A wafer-pod stocker of up to 2000 kg is held to a clean-room floor by a welded bracket at each side, and this part is the piece of the bracket that lies on the floor; 48 are needed a year. Measured from the cabinet's side face (x = 0) and the bracket's middle (y = 0), a 10 mm upright, 510 mm long, stands on it from x = 0 to 10, two 10 mm gussets at y = ±100 run out to x = 150, and M12 floor anchors come up at x = 100, y = 0 and ±200. In an earthquake the cabinet pushes on the upright with 3 kN, 85 mm above the floor, and the floor is wiped with alcohol and water.

The push tips the bracket about its toe: 3 kN x 85 mm = 255 N m. I let the plate run to x = 160, 10 mm past the gussets for their welds, so the anchors have a lever of 60 mm and each holds down 1.4 kN. An outer anchor pulls 95 mm from its gusset, which bends the 160 mm wide section with 135 N m. At 10 mm thickness that is 50 MPa, a quarter of the yield of 304; at 5 mm it would be at yield.

So it is a flat plate, 510 x 160 x 10, as long as the upright, cut by laser with its three holes. These are 14 mm, which lets an anchor stand only 1 mm off in any direction, so the floor is drilled through them with the bracket in its place. Stainless steel needs no paint that boots and wiping would wear off. The corners have a radius of 2.

CAD program (OpenSCAD, mm):

```openscad
// Anchor foot.

$fn = 96;

ANCHOR_L = 510;
ANCHOR_TOE = 160;
ANCHOR_T = 10;
CORNER_R = 2;
HOLE_D = 14;
HOLE_X = 100;
HOLE_PITCH = 200;
eps = 0.01;

module oblong(size, radius) {
    offset(r = radius)
        translate([radius, radius])
            square([size[0] - 2 * radius, size[1] - 2 * radius]);
}

difference() {
    translate([0, -ANCHOR_L / 2, 0])
        linear_extrude(height = ANCHOR_T)
            oblong([ANCHOR_TOE, ANCHOR_L], CORNER_R);

    // for the floor's anchors
    for (y = [-HOLE_PITCH, 0, HOLE_PITCH])
        translate([HOLE_X, y, -eps])
            cylinder(d = HOLE_D, h = ANCHOR_T + 2 * eps);
}
```
